Under a chamber holding solvents or 65 °C wax, this hollow shaft turns a stainless valve disc with 15 Nm and holds it down against 2.1 kN. Heights count from the chamber floor: the disc's 32 mm bore runs from +12 to +19.5 mm, the floor's 38.3 mm hole down to −14, and a slip ring of 38.06 mm bore sits between; under a plate ending at −20 follow a 4 mm thrust bearing of 35 mm bore, an 8 mm M35 x 1.5 nut, a 1 mm encoder disc that must keep its angle to the valve's port, and a second nut. Inside, a separate 12 mm shaft needs two 12 x 24 x 6 mm bearings, at +4 to +10 and −42 to −36, and a 16 x 24 x 5 mm seal above them; its coupling has two 25° teeth, at radius 12.4 to 16.5 mm and height −48 to −42.5, which must drag the hollow shaft after 65° of free travel each way (600 a year).

One turned piece of stainless 316 does all this: it resists the liquids and can be laser-welded to the disc. The 38 mm journal, 32 mm spigot and upper bearing seat are cut in one chucking, so they run true to each other.

The disc is pulled down through its weld on the spigot. The spigot's wall, 32 mm outside and 24 mm inside, has 352 mm² and sees 2,100 / 352 = 6 MPa.

Below the journal, M35 x 1.5 runs to the lower end at −42 mm, with a relief above it so that the thread can run out. Both bearing seats are 23.99 mm, a light press fit. The upper one is deep enough for the seal too.

Two teeth of 25° stand on the lower end. With the coupling's two they leave (180 − 25 − 25) / 2 = 65° each way. Each carries 15,000 / (2 x 14.45) = 519 N over 25.9 mm², or 20 MPa in shear. A 5 mm keyway in line with the port times the encoder disc.

The model, in FreeCAD:

```python
"""Hollow shaft."""

import FreeCAD as App
import Part
from FreeCAD import Vector

RING_H = 12
RECESS_Z = 19.5
SPIGOT_D, JOURNAL_D, THREAD_D, THREAD_Z, HOLLOW_END, HOLLOW_BORE = 32, 38, 35, (-42, -19), -42, 21
BEARING, BEARING_Z = (12, 24, 6), (4, -42)
TOOTH_R = (12.4, 16.5)
TOOTH_ARC = 25
TOOTH_H = 5.5
INDEX_W, INDEX_R, INDEX_L = 5, 16.5, 11  # the keyway that times the encoder disc to the port

ORIGIN, Z_AXIS = Vector(0, 0, 0), Vector(0, 0, 1)


def turned(profile, arc=360):
    """The solid that a closed outline of (radius, height) sweeps about Z."""
    points = [Vector(r, 0, z) for r, z in profile]
    return Part.Face(Part.makePolygon(points + points[:1])).revolve(ORIGIN, Z_AXIS, arc)


RELIEF_W = 4.15
RELIEF_R = (THREAD_D - 2.4) / 2
HOLLOW_UPPER = [(SPIGOT_D / 2 - 0.5, RECESS_Z), (SPIGOT_D / 2, RECESS_Z - 1), (SPIGOT_D / 2, RING_H), (JOURNAL_D / 2, RING_H)]
HOLLOW_LOWER = [(TOOTH_R[1], HOLLOW_END), (THREAD_D / 2, HOLLOW_END + 1), (THREAD_D / 2, THREAD_Z[1]),
                (RELIEF_R, THREAD_Z[1]), (RELIEF_R, THREAD_Z[1] + RELIEF_W), (JOURNAL_D / 2, THREAD_Z[1] + RELIEF_W)]
HOLLOW_SEATS = [[(TOOTH_R[0], end), (BEARING[1] / 2 - 0.005, end + way), (BEARING[1] / 2 - 0.005, floor), (HOLLOW_BORE / 2, floor)]
                for end, way, floor in ((RECESS_Z, -1, BEARING_Z[0]), (HOLLOW_END, 1, BEARING_Z[1] + BEARING[2]))]


def teeth(z):
    """Two opposite sectors of a ring, about the x axis, that rise from z."""
    r1, r2 = TOOTH_R
    tooth = turned([(r1, z), (r2, z), (r2, z + TOOTH_H), (r1, z + TOOTH_H)], TOOTH_ARC)
    return [tooth.rotated(ORIGIN, Z_AXIS, turn - TOOTH_ARC / 2) for turn in (0, 180)]


shaft = turned([*HOLLOW_LOWER, *HOLLOW_UPPER[::-1], *HOLLOW_SEATS[0], *HOLLOW_SEATS[1][::-1]])  # M35 x 1.5 below
shaft = shaft.multiFuse([t.rotated(ORIGIN, Z_AXIS, 90) for t in teeth(HOLLOW_END - TOOTH_H)]).removeSplitter()

# keyway, round at its inner end and open to the outside
a = Vector(THREAD_D, -INDEX_W / 2, HOLLOW_END)
b = Vector(INDEX_R, -INDEX_W / 2, HOLLOW_END)
c = Vector(INDEX_R - INDEX_W / 2, 0, HOLLOW_END)
d = Vector(INDEX_R, INDEX_W / 2, HOLLOW_END)
e = Vector(THREAD_D, INDEX_W / 2, HOLLOW_END)
outline = Part.Wire([
    Part.LineSegment(a, b).toShape(),
    Part.Arc(b, c, d).toShape(),
    Part.LineSegment(d, e).toShape(),
    Part.LineSegment(e, a).toShape(),
])
keyway = Part.Face(outline).extrude(Vector(0, 0, INDEX_L))

result = shaft.cut(keyway).removeSplitter()
Part.show(result)
```
